We need the link between the air piston and the latch driver of a robot tool changer, 120 a year. Datum is its face against the piston, plus toward the tool.

It slides 20 mm back through a 30 mm bore, past an O-ring that starts at 4.5. From behind, an M12 x 1.25 stud enters, threaded up to 19 and tightened to 45 N m; below the thread a 13.97 mm neck stands 3 mm past the datum and must be centred.

The driver occupies 29.5 to 43, has a 20.5 mm bore and must float 0.25 mm each way. A 3 mm washer with a 20.1 bore lies in front of it. The driver goes on from the front after this part is in place. It is pulled back and pushed forward with 8.5 kN in every cycle. A fitter must also be able to draw it forward without air.

The seal and the repeated 8.5 kN call for a hardened, ground shaft: 42CrMo4, turned from both ends. It is 29.9 mm on the seal's track, with a 30 degree lead-in so that the O-ring passes uncut.

At 29.5 it steps down to 20 mm, which gives the driver its float. The shoulder pushes the driver forward on about 260 mm², or 33 MPa.

A standard 20 mm circlip in front of the washer takes the pull, since it fits from the front. Its 19 mm groove has a flank of 31 mm², so 280 MPa. That flank is loaded in every cycle, so it runs out in an R0.5 relief below the ring's seat, and 2.55 mm of rod remains beyond it.

The rear face has a 14 mm recess, 4 deep, for the neck, then thread to a depth of 22 mm. Two flats, 17 across, hold a spanner against the 45 N m. An M6 thread in the front end takes a pulling screw.

The part in OpenSCAD (millimetres):

```openscad
// Rod.

$fn = 96;
eps = 0.01;

PITCH = [[3, 0.5], [4, 0.7], [5, 0.8], [6, 1], [8, 1.25], [12, 1.25], [16, 2]];
LEAD = 0.5;  // lead-in chamfer of seats and spigots
SEAL_LEAD = 1.5;  // length of the 30 degree lead-in that a seal passes
SEAL_RISE = SEAL_LEAD * tan(30);
CYLINDER_FRONT = -3;
DRIVER_BACK = 26.5;
RING_T = 6;
GUIDE_FLOOR_T = 2.5;
CAP_T = 13;
CAP_RECESS_DEPTH = 8;
GUIDE_BACK = DRIVER_BACK + RING_T;
CAP_BACK = GUIDE_BACK + GUIDE_FLOOR_T;
WASHER_T = 3;
END_PLAY = 0.15;
WASHER_BACK = CAP_BACK + CAP_T - CAP_RECESS_DEPTH + END_PLAY;
ROD_END_D = 20;
ROD_END_HOLE_M = 6;  // a screw in this hole pulls the rod out when there is no air
ROD_END_THREAD = 12;
ROD_D = 30;
ROD_PLAY = 0.1;
// for the spanner that holds the rod
ROD_FLATS = 17;
ROD_FLATS_AT = 31;
ROD_FLATS_W = 9;
NECK_D = 14;
NECK_SEAT_DEPTH = 4;
STUD_M = 12;
STUD_THREAD = 22;
ROD_SHOULDER = DRIVER_BACK - CYLINDER_FRONT;
ROD_TOP = 50;
CIRCLIP_GROOVE_D = 19;
CIRCLIP_GROOVE_W = 1.3;
CIRCLIP_BACK = WASHER_BACK + WASHER_T;
CIRCLIP_RELIEF_R = 0.5;  // the groove's outer flank carries the locking force in every cycle, so it runs out in a round relief below the ring's seat
CIRCLIP_RELIEF_AT = CIRCLIP_BACK - CYLINDER_FRONT + CIRCLIP_GROOVE_W - CIRCLIP_RELIEF_R;

// The half section of a turned piece, from corners [diameter, z].
module half_section(corners) {
    polygon([for (c = corners) [c[0] / 2, c[1]]]);
}

// The four corners of a groove in diameter d, toward -z.
function groove(d, floor_d, width, middle) = [
    [d, middle + width / 2], [floor_d, middle + width / 2],
    [floor_d, middle - width / 2], [d, middle - width / 2]
];

// A hole that goes down from z = 0.
module hole(d, depth, lead = 0) {
    translate([0, 0, -depth])
        cylinder(h = depth + eps, d = d);
    if (lead > 0)
        translate([0, 0, -lead - eps])
            cylinder(h = lead + 2 * eps, r1 = d / 2 - eps, r2 = d / 2 + lead + eps);
}

module tapped(m, depth) {
    hole(m, depth);
    hole(core(m), depth + 3 * lookup(m, PITCH));
}

function core(m) = round((m - lookup(m, PITCH) + 0.01) * 10) / 10;

d = ROD_D - ROD_PLAY;
clip = CIRCLIP_BACK - CYLINDER_FRONT + CIRCLIP_GROOVE_W / 2;

difference() {
    rotate_extrude()
        difference() {
            half_section(concat(
                [[0, ROD_TOP], [ROD_END_D - LEAD, ROD_TOP], [ROD_END_D, ROD_TOP - LEAD / 2]],
                groove(ROD_END_D, CIRCLIP_GROOVE_D, CIRCLIP_GROOVE_W, clip),
                [[ROD_END_D, ROD_SHOULDER], [d - 2 * SEAL_RISE, ROD_SHOULDER], [d, ROD_SHOULDER - SEAL_LEAD],
                 [d, LEAD], [d - 2 * LEAD, 0], [0, 0]]
            ));
            translate([CIRCLIP_GROOVE_D / 2, CIRCLIP_RELIEF_AT])
                circle(r = CIRCLIP_RELIEF_R);
        }

    translate([0, 0, ROD_TOP])
        tapped(ROD_END_HOLE_M, ROD_END_THREAD);

    rotate([180, 0, 0]) {
        hole(NECK_D, NECK_SEAT_DEPTH, LEAD);
        tapped(STUD_M, STUD_THREAD);
    }

    for (a = [0, 180])
        rotate([0, 0, a])
            translate([ROD_FLATS / 2, -ROD_END_D / 2, ROD_FLATS_AT])
                cube([ROD_END_D, ROD_END_D, ROD_FLATS_W]);
}
```
